Every joint pin of our log grapple has a round head, 72 mm in diameter and 10 mm high, with two flats 64 mm apart. The head lies against a flat steel plate. Design the piece on that plate that stops the pin from turning.

Friction in the greased bush tries to turn the pin with up to 0.8 kNm. The pin's dry seats carry the same force and resist at least as much, so the piece has to stop the pin creeping as the load reverses. Endwise the pin is held elsewhere, and it must draw straight out past this piece. Six of the eight pins are held by an M10 bolt across their far end. Its 12 mm hole in the pin runs square to the flats, and must line up with an 11 mm hole in the seat.

The seats are bored after welding, so a head can end up a little off its drawn place. Mud and bark must be able to leave the recess. There are eight in a grapple, 1,200 a year.

A horseshoe round the head is enough. It is laser-cut from 6 mm S355, lower than the 10 mm head, so the head still stands 4 mm proud to be gripped.

The slot is 64.8 mm across for the 64 mm flats. Its closed end is rounded to 36.8 mm radius, 0.8 mm clear of the head. The flats are 33 mm long, and the arms run to 25 mm past the pin's centre, so they cover them fully. The open side lets dirt out.

The outside is a 96 mm circle, which leaves 15.6 mm beside each flat and a long rim to weld. I have it tacked first and welded after boring, once a dummy head in the finished bore has set its place. For the six pins with a cross bolt the dummy is as long as the pin and cross-drilled 11 mm. An 11 mm rod through seat and dummy then sets the horseshoe's angle too; otherwise the bolt might not go in, or would take the turning itself.

The model, in CadQuery:

```python
"""Keeper. The horseshoe that holds a pin's head by its flats."""

import cadquery as cq

HEAD_D = 72
HEAD_FLATS = 64
KEEPER_D, KEEPER_T, KEEPER_ARM, KEEPER_PLAY = 96, 6, 25, 0.8

seat = (
    cq.Workplane("XY")
    .circle(HEAD_D / 2 + KEEPER_PLAY)
    .extrude(KEEPER_T)
    .union(cq.Workplane("XY").box(KEEPER_D, KEEPER_D, KEEPER_T, centered=(False, True, False)))
    .intersect(
        cq.Workplane("XY").box(
            2 * KEEPER_D, HEAD_FLATS + KEEPER_PLAY, KEEPER_T, centered=(True, True, False)
        )
    )
)

ring = (
    cq.Workplane("XY")
    .circle(KEEPER_D / 2)
    .extrude(KEEPER_T)
    .cut(
        cq.Workplane("XY", origin=(KEEPER_ARM, 0, 0)).box(
            KEEPER_D, KEEPER_D, KEEPER_T, centered=(False, True, False)
        )
    )
)

keeper = ring.cut(seat)

result = keeper
```
